- Bottom of a finger guard round the gears of a turning deck.
- Datum: the deck's axis and the top of the lift plate that this part lies on; y rearward.
- Ring gear: 275 mm over its tips, lower face 5 mm up. A screw head under it sweeps out to a radius of 133 mm and hangs to 1 mm above the lift plate.
- Pinion: 65 mm over its tips, at (82.5, -142.9), on a turning flange 40 mm across that comes up from below.
- A 1.5 mm sheet wall is welded on top. Its outer face stands 142.5 mm from the axis on all four sides, with widely rounded corners, and bulges to y -180 round the pinion.
- The lift plate reaches x ±132 and has M4 threads at (±100, 135) and (-110, -122).
- Only hand loads. 300 a year.

The gears overhang the lift plate, so fingers could reach the teeth from below at the edges. A flat sheet closes that gap and gives the wall something to stand on. Only a slit stays open on each side, between the lift plate's edge at x ±132 and the sheet's round hole; it is 3 mm wide at most, too narrow for a finger. It carries nothing else, so 1.5 mm DC01 is enough, laser-cut without a bend. It leaves 3.5 mm under the ring gear.

The centre hole is 270 mm. The passing screw head hangs lower than the sheet's top face and reaches a radius of 133 mm, so a smaller hole would soon be struck; this one clears it by 2 mm. The pinion's flange gets a 44 mm hole, 2 mm clear all round.

The outline follows the wall, with its bulge at the pinion. At the corners the wall is rounded far more than the sheet, which leaves ears outside it. The three M4 screws sit there and can be reached with the wall welded on. The rear edge runs 8 mm past the wall, which leaves 13 mm of metal behind the two rear holes.

CAD program (OpenSCAD, mm):

```openscad
// Guard floor.

$fn = 96;

eps = 0.01;

function polar(radius, angle) = radius * [cos(angle), sin(angle)];

SKIN = 1.5;
MODULE = 2.5;
RING_TEETH = 108;
TURN_TEETH = 24;
TURN_ANGLE = -60;
TURN_AT = polar(MODULE * (RING_TEETH + TURN_TEETH) / 2, TURN_ANGLE);
OUTPUT_D = 40;
GUARD_HALF = 142.5;
GUARD_FRONT = -180;
GUARD_R = 25;
GUARD_HOLE = 270;
GUARD_SCREWS = [[100, 135], [-100, 135], [-110, -122]];
CLEAR_M4 = 4.5;  // ISO 273 clearance hole

// round the pinion
GUARD_LOBE = [
    [15, -GUARD_HALF, 20],
    [TURN_AT[0] - 24, GUARD_FRONT, GUARD_R + SKIN],
    [TURN_AT[0] + 28, GUARD_FRONT, GUARD_R + SKIN],
    [GUARD_HALF, TURN_AT[1] + 30, GUARD_R + SKIN]
];

function xy(p) = [p[0], p[1]];
function unit(v) = v / norm(v);

// The arc that rounds the corner "here", as a list of points.
function corner(before, here, after) =
    let (
        p = xy(here),
        r = here[2],
        u = unit(xy(before) - p),
        v = unit(xy(after) - p),
        half = acos(u * v) / 2,
        centre = p + unit(u + v) * r / sin(half),
        start = p + u * r / tan(half) - centre,
        from = atan2(start[1], start[0]),
        turn = (180 - 2 * half) * sign(u[1] * v[0] - u[0] * v[1]),
        steps = ceil($fn * abs(turn) / 360)
    )
    [for (i = [0 : steps]) centre + polar(r, from + turn * i / steps)];

// A face within corners [x, y, radius].
module outline(points) {
    n = len(points);
    polygon([
        for (i = [0 : n - 1])
            each corner(points[(i + n - 1) % n], points[i], points[(i + 1) % n])
    ]);
}

// Holes down from the spots.
module drill(spots, d, depth) {
    for (spot = spots)
        translate([spot[0], spot[1], -eps])
            cylinder(d = d, h = depth + 2 * eps);
}

difference() {
    linear_extrude(SKIN)
        outline(concat(GUARD_LOBE, [
            [GUARD_HALF, GUARD_HALF + 8, 25],
            [-GUARD_HALF, GUARD_HALF + 8, 25],
            [-GUARD_HALF, -GUARD_HALF, 25]
        ]));

    drill([[0, 0]], GUARD_HOLE, SKIN, $fn = 360);
    drill([TURN_AT], OUTPUT_D + 4, SKIN);
    drill(GUARD_SCREWS, CLEAR_M4, SKIN);
}
```
